An operator should find the start button at a glance on a cream-coloured deck. Design the marked field around it.

The button needs a 22.3 mm hole; its collar is 29 mm across, and a nut below clamps whatever lies between. The deck there is 1.5 mm steel sheet. From the button's centre, flat deck reaches 42 mm to a seam on the left, 109 mm to a bend on the right, 64 mm to a bend at the front and 70 mm to a slot at the back.

The button gets slapped with a palm many times an hour. Wax drips and solvent wipes are normal. Two a year.

A printed label would lift under solvent wipes, so the field is a separate plate in its own colour. It is laser-cut from 1.5 mm steel, tumbled and powder coated light blue, which stands out from the cream deck and the green button. Yellow would stand out too, but behind a palm button it marks an emergency stop (ISO 13850), and a hand that reaches for a stop would start the machine.

It measures 90 × 110 mm, large enough to be seen from the side. The hole stands 40 mm from the left edge, which keeps the plate 2 mm clear of the seam. The other edges stay well inside the flat deck. Corners are rounded to 3 mm so that sleeves and cloths do not catch.

The button itself clamps the plate, so the single 22.3 mm hole is its only feature and the deck needs no extra screws. Under the collar, plate and deck together make 3 mm of steel, which spreads the slap over more of the thin deck.

The model, in build123d:

```python
"""Button plate, powder coated light blue: yellow would mark an emergency stop."""

from build123d import *

O, X, Y, Z = Vector(0, 0, 0), Vector(1, 0, 0), Vector(0, 1, 0), Vector(0, 0, 1)
CUT = Mode.SUBTRACT
SHEET = 1.5
LEGEND_X = (-40, 50)
LEGEND_Y = (-54, 56)
BUTTON_HOLE = 22.3


def frame(at=O, z=Z, x=None):
    """A place whose z axis points along z."""
    return Location(Plane(Vector(at), x if x is not None else Y if abs(z.X) > 0.9 else X, z))


def pad(at, along, w, h, length, r, mode=Mode.ADD):
    """A rectangle with round corners, extruded from at."""
    with BuildSketch(Plane(frame(at, along))) as outline:
        RectangleRounded(w, h, r)
    extrude(outline.sketch, amount=length, mode=mode)


def plate(xs, ys, zs, r, mode=Mode.ADD):
    """A block whose upright edges are round."""
    pad((sum(xs) / 2, sum(ys) / 2, zs[0]), Z, xs[1] - xs[0], ys[1] - ys[0], zs[1] - zs[0], r, mode)


def rod(d, points, along, length, mode=Mode.ADD):
    with Locations(*[frame(p, along) for p in (points if isinstance(points, list) else [points])]):
        Cylinder(d / 2, length, align=(Align.CENTER, Align.CENTER, Align.MIN), mode=mode)


with BuildPart() as legend:
    plate(LEGEND_X, LEGEND_Y, (0, SHEET), 3)
    rod(BUTTON_HOLE, O, Z, SHEET, CUT)

result = legend.part
```
